In a track gearbox, one piece takes the drive from a worm and passes it to three planets. Set z = 0 at the worm's axis, which lies 14.29 mm from the wheel's. The brass worm is single start, right hand, module 0.5, with a pitch diameter of 6 mm and a lead angle of 4.8°. This stage must reduce 45:1. At assembly the worm slides in sideways, roughly along the wheel's axis. The planets have 15 teeth of module 0.5, lie on a 7.5 mm radius and fill z = 6.6 to 11.8. A spacer with a 9 mm hole lies at z = 4.8 to 6.4, and the face of the planets' carrier at z = 12. A fixed 3 mm steel shaft runs through, and the housing has a 12.2 mm radius and a stop at z = -2.7. Peak torque is 0.2 N m, at about 160 rpm, in grease. The yearly number is 100,000.

A single-start worm and 45:1 mean 45 teeth. The planets' circle and size leave a 15-tooth sun. Moulding wheel and sun in one piece avoids a joint that would have to carry the torque.

Acetal runs well on brass and steel. The worm teeth carry 0.2 / 0.0113 = 18 N. Over a 5 mm width that is 18 / (5 × 0.5 × 0.4) = 18 MPa on average, and more near the middle, where they touch the worm. Each sun mesh also carries 18 N, on 5.2 mm, or 24 MPa. Acetal yields at about 65 MPa.

The wheel's teeth are plain helical at 4.8° and not hollowed to wrap the worm, so the worm can slide in along them. They are hobbed on the moulded blank, and the sun is moulded to shape.

Recesses on both faces leave a 2.2 mm web beside a 3 mm rim, so the blank shrinks more evenly than a solid one. The hub is still 3.6 mm thick, and needs a longer packing time against voids. The bore is 3.2 mm at its middle and opens slightly to both ends. A chamfer on the sun's tip leads it between the planets.

The model, in FreeCAD:

```python
"""Worm wheel. The helical wheel and, in one piece with it, the sun. Here the worm's axis lies at z = -27, not at 0 as in the brief."""

import FreeCAD as App
import Part
from FreeCAD import Vector
from math import acos, asin, cos, degrees, pi, radians, sin, tan

THIN = 2.0
DRAFT, LOW_DRAFT = 1.0, 0.6
SHAFT_BORE = 3.2
SHELL_IN = 10.8
END_PLAY = 0.2
SHELL_OUT = SHELL_IN + THIN
MODULE = 0.5
BACKLASH = 0.1
SUN_TEETH = 15
WORM_WHEEL_TEETH = 45
RING_END = -20.6
CARRIER_T = 2.0
GEAR_END = -SHELL_OUT - CARRIER_T - 2 * END_PLAY
SPACER_T = 1.6
WORM_Z = -27.0
WORM_WHEEL_W = 5.0
WORM_PITCH_D = 6.0
LEAD_ANGLE = degrees(asin(MODULE / WORM_PITCH_D))
WORM_LEAD = pi * MODULE / cos(radians(LEAD_ANGLE))
WORM_WHEEL_R = WORM_WHEEL_TEETH * WORM_LEAD / (2 * pi)


def polar(r, angle):
    return Vector(r * cos(radians(angle)), r * sin(radians(angle)), 0)


def lean(height, draft=DRAFT):
    return abs(height) * tan(radians(draft))


def peg(d, z0, z1, draft=DRAFT):
    """A round boss or cored hole, d across at z0 and narrowing toward z1."""
    return Part.makeCone(d / 2, d / 2 - lean(z1 - z0, draft), abs(z1 - z0), Vector(0, 0, z0), Vector(0, 0, z1 - z0))


def bore(z0, z1):
    """A running bore for a shaft, cored from both ends."""
    d, middle = SHAFT_BORE + lean(z1 - z0, LOW_DRAFT), (z0 + z1) / 2
    return peg(d, z0, middle, LOW_DRAFT).fuse(peg(d, z1, middle, LOW_DRAFT))


def turned(*points):
    """A half section of (r, z) points, revolved about z."""
    corners = [Vector(r, 0, z) for r, z in points]
    section = Part.Face(Part.makePolygon(corners + corners[:1]))
    return section.revolve(Vector(0, 0, 0), Vector(0, 0, 1), 360)


def involute(teeth, module=MODULE, turn=0.0):
    """The outline of a 20 degree gear with a tooth on +x."""
    pitch = module * teeth / 2
    base, tip, root = pitch * cos(radians(20)), pitch + MODULE, pitch - 1.25 * MODULE
    rolled = lambda r: tan(acos(base / r)) - acos(base / r)
    half = lambda r: degrees((pi * module / 2 - BACKLASH / 2) / (2 * pitch) + rolled(pitch) - rolled(max(r, base)))
    start, step, edges = max(base, root), 360 / teeth, []
    radii = (start, (start + tip) / 2, tip)
    for a in (turn + k * step for k in range(teeth)):
        if root < base:
            edges.append(Part.LineSegment(polar(root, a - half(base)), polar(base, a - half(base))).toShape())
        edges.append(Part.Arc(*[polar(r, a - half(r)) for r in radii]).toShape())
        edges.append(Part.LineSegment(polar(tip, a - half(tip)), polar(tip, a + half(tip))).toShape())
        edges.append(Part.Arc(*[polar(r, a + half(r)) for r in reversed(radii)]).toShape())
        if root < base:
            edges.append(Part.LineSegment(polar(base, a + half(base)), polar(root, a + half(base))).toShape())
        edges.append(Part.LineSegment(polar(root, a + half(root)), polar(root, a + step - half(root))).toShape())
    return Part.Wire(edges)


toothed = True

low, high, hub = WORM_Z - WORM_WHEEL_W / 2, WORM_Z + WORM_WHEEL_W / 2, RING_END - SPACER_T - END_PLAY
twist, tip = degrees(lean(WORM_WHEEL_W / 2, LEAD_ANGLE) / WORM_WHEEL_R), MODULE * (SUN_TEETH / 2 + 1)

if toothed:
    wheel = Part.makeLoft([involute(WORM_WHEEL_TEETH, module=WORM_LEAD / pi, turn=way * twist).translated(Vector(0, 0, z))
                           for z, way in ((low, -1), (high, 1))], True, True)
else:
    wheel = peg(2 * (WORM_WHEEL_R + MODULE), high, low, LOW_DRAFT)
for z, way in ((low, 1), (high, -1)):
    wheel = wheel.cut(turned((3.4, z), (8.8, z), (8.6, z + way * 1.4), (3.6, z + way * 1.4)))

sun = Part.Face(involute(SUN_TEETH, turn=90).translated(Vector(0, 0, hub))).extrude(Vector(0, 0, GEAR_END - hub))
sun = sun.cut(turned((tip - 1, GEAR_END), (tip + 0.5, GEAR_END), (tip + 0.5, GEAR_END - 1)))  # leads the sun into the planets

wheel = wheel.fuse(peg(10.4, high - 1.4, hub)).fuse(sun).removeSplitter()
wheel = wheel.cut(bore(low, GEAR_END))

result = wheel
Part.show(result)
```
